- Gives a G1/4 fitting a sound hold and a sealing face on a thin waterway. One carries a drain cock, one a pressure sensor.
- Each sits at an 18 mm hole, square to the wall. One wall is 304 pipe, 114.3 mm outside and 3 mm thick; the other is cast 304, 6 mm thick, and domed to a radius of about 56 mm outside.
- The fittings have 12 mm of parallel thread and seal on a bonded washer, 20.6 mm across and 2 mm thick.
- 12 bar of water, outdoors, with the fittings changed now and then.
- 200 a year.

A 3 mm wall holds only about two turns of G1/4, and its curved outside gives a flat washer nothing to seal on. A small turned boss welded into the hole solves both. It is 304, like the walls, so it welds without a change of metal.

A 17.8 mm spigot, 3 mm long, centres it in the 18 mm hole and ends about level with the inside of the thin pipe. The 22 mm body then rests on the wall with a 2 mm ledge, where the weld runs; at two sides the round pipe falls away by about 1 mm, which the weld fills. On the dome the ledge bears on the hole's edge alone and stands about 0.4 mm off at its rim, all round; the weld fills that too. The body's width also leaves the 20.6 mm washer fully supported.

The body stands 9 mm high, so the thread is 12 mm long in all. Less the washer, 10 mm of the fitting's thread engages, which is seven turns, and its tip stays out of the flow.

CAD program (FreeCAD, mm):

```python
"""Port boss. Welded into a waterway's wall, it gives a G1/4 fitting its length of thread and a flat face for its seal."""

import FreeCAD as App
import Part
from FreeCAD import Vector

G_QUARTER = 13.16
PORT_D = 22
PORT_H = 9
PORT_HOLE = 18
PORT_SPIGOT = 3


def around(items):
    """Each item of a closed chain, with the one before and the one after."""
    items = list(items)
    return zip(items[-1:] + items[:-1], items, items[1:] + items[:1])


def half_section(*steps):
    """Half section of a round piece about Z. Each step is (diameter, z) or (diameter, z, chamfer)."""
    points = []
    for before, here, after in around(steps):
        a, p, b = (Vector(s[0] / 2, 0, s[1]) for s in (before, here, after))
        points += [p + (q - p).normalize() * here[2] for q in (a, b)] if len(here) > 2 else [p]
    return Part.Face(Part.makePolygon(points + points[:1]))


boss = half_section(
    (G_QUARTER, -PORT_SPIGOT),
    (PORT_HOLE - 0.2, -PORT_SPIGOT, 0.5),
    (PORT_HOLE - 0.2, 0),
    (PORT_D, 0),
    (PORT_D, PORT_H, 0.3),
    (G_QUARTER, PORT_H),
).revolve(Vector(0, 0, 0), Vector(0, 0, 1), 360)

result = boss
Part.show(result)
```
